- Shutter button of a pocket camera, worked by a fingertip. It may be pressed with 30 N.
- Datum: axis of a 14.5 mm hole in the top plate, at the plate's underside. The rim round the hole stands 2.3 mm above it. +X points to the lever below.
- Lever: 1.5 mm thick, its top 23.95 mm down. A full press of 1.8 mm must push its edge from X +5.7 to +4.7.
- Above the lever, a steel plate 23.2 to 23.8 mm down has a 3.1 mm hole at X +5.8. The floor is 26.7 mm down.
- Return spring: 4.5 mm outside, 3.7 inside, round that hole on the plate; 1.6 N at 22.2 mm long.
- Two ribs 3.2 mm apart, X -11 to -8.4, can stop rotation. A fixed stop stands at X -7.1, 2.8 mm down.
- With the lens covered, an arm lies 4.0 mm down at X +0.5 to +3.3, ending 1.2 mm in front of the axis. It must block the press.
- 200,000 a year.

The lever lies off the button's axis, so the stem must too, and the button then has to be kept from turning and tipping. One ABS moulding covers all of it.

The cap is 14.2 mm across and ends level with the rim. A 16.2 mm flange below the plate keeps it in. The cap is hollow, leaving a 1.3 mm top. The stem's solid root, up to 4.5 mm wide, joins it from below at X +4.8, so a sink mark must be expected there; a matt top makes it show less. A 3 mm key runs between the ribs.

The stem stands at X +5.8 and tapers from 3.4 mm to pass the 3.1 mm hole. Its tip is cut to a wedge, 2.5 mm across in 4 mm of height, so 1.8 mm of press moves the lever about 1 mm. The tip then meets the floor while the flange meets the fixed stop opposite. At the tip's 1.4 mm² a 30 N press makes 21 MPa.

Inside the hollow the stem's 4.6 mm foot juts up to 0.3 mm past the root's 4 mm circle above it. That circle alone would leave two undercut pockets 1 mm high, which a simple mould can't release. So the foot's outline runs on 1 mm higher inside the cap, up to the underside of the top, and fills them. It ends within the cap's wall, as the full outline would stand 1 mm out of the cap and catch on the top plate.

A lug near the axis reaches 3.65 mm down, 0.3 mm above the blocking arm. Its bevelled corner lets the arm slide under.

CAD program (FreeCAD, mm):

```python
"""Release button. Origin on its axis, at the face of the flange that the top plate stops."""

import math

import FreeCAD as App
import Part
from FreeCAD import Vector

WALL = 1.5
DRAFT = 0.6
CEILING = 28.2
BUTTON = (21.5, 39.8)
BUTTON_D = 14.2
BUTTON_TRAVEL = 1.8
STEM = 5.8
BUTTON_KEY, BUTTON_LUG, LOCK_ARM = (10.6, 3), 24.55, ((3.6, 7.2), 38.6, (22.15, 24.6))

button = Part.makeCylinder(BUTTON_D / 2, 2.3)
button = button.makeFillet(0.4, [e for e in button.Edges if e.BoundBox.ZMin > 2])
flange = Part.makeCylinder(BUTTON_D / 2 + 1, 1, Vector(0, 0, -1))
hollow = Part.makeCylinder(BUTTON_D / 2 - 1.3, 2, Vector(0, 0, -1))
body = button.fuse(flange).cut(hollow)

# key, lug, stem and wedge
key = Part.makeBox(
    BUTTON_KEY[0] - BUTTON_D / 2, BUTTON_KEY[1], 1, Vector(-BUTTON_KEY[0], -BUTTON_KEY[1] / 2, -1)
)
key = key.makeFillet(0.8, [e for e in key.Edges if e.BoundBox.ZLength > 0.5])

low = BUTTON_LUG - CEILING
lug_y = -(BUTTON[1] - LOCK_ARM[1] + 0.2)
lug_points = [(-1.2, 1), (-1.2, low + 0.6), (-0.2, low), (2.6, low), (2.6, 1), (-1.2, 1)]
lug = Part.Face(Part.makePolygon([Vector(x, lug_y, z) for x, z in lug_points])).extrude(Vector(0, -1, 0))

tip = WALL + BUTTON_TRAVEL - CEILING
root = Part.makeCylinder(4 / 2, 1, Vector(STEM - 1, 0, 0))
# the foot's outline runs on up to the top, within the cap's wall, so that no undercut is left beside the root
foot = Part.makeCylinder(4.6 / 2, 2, Vector(STEM, 0, -1)).common(
    Part.makeCylinder(BUTTON_D / 2 - 0.5, 2, Vector(0, 0, -1))
)
length = -1 - tip
stem = Part.makeCone(
    3.4 / 2,
    3.4 / 2 - length * math.tan(math.radians(DRAFT)),
    length,
    Vector(STEM, 0, -1),
    Vector(0, 0, -1),
)
wedge_points = [(STEM + 0.67, tip), (STEM - 1.83, tip + 4), (STEM - 1.83, tip), (STEM + 0.67, tip)]
wedge = Part.Face(Part.makePolygon([Vector(x, -2, z) for x, z in wedge_points])).extrude(Vector(0, 4, 0))

result = body.multiFuse([key, lug, foot, root, stem]).cut(wedge).removeSplitter()
Part.show(result)
```
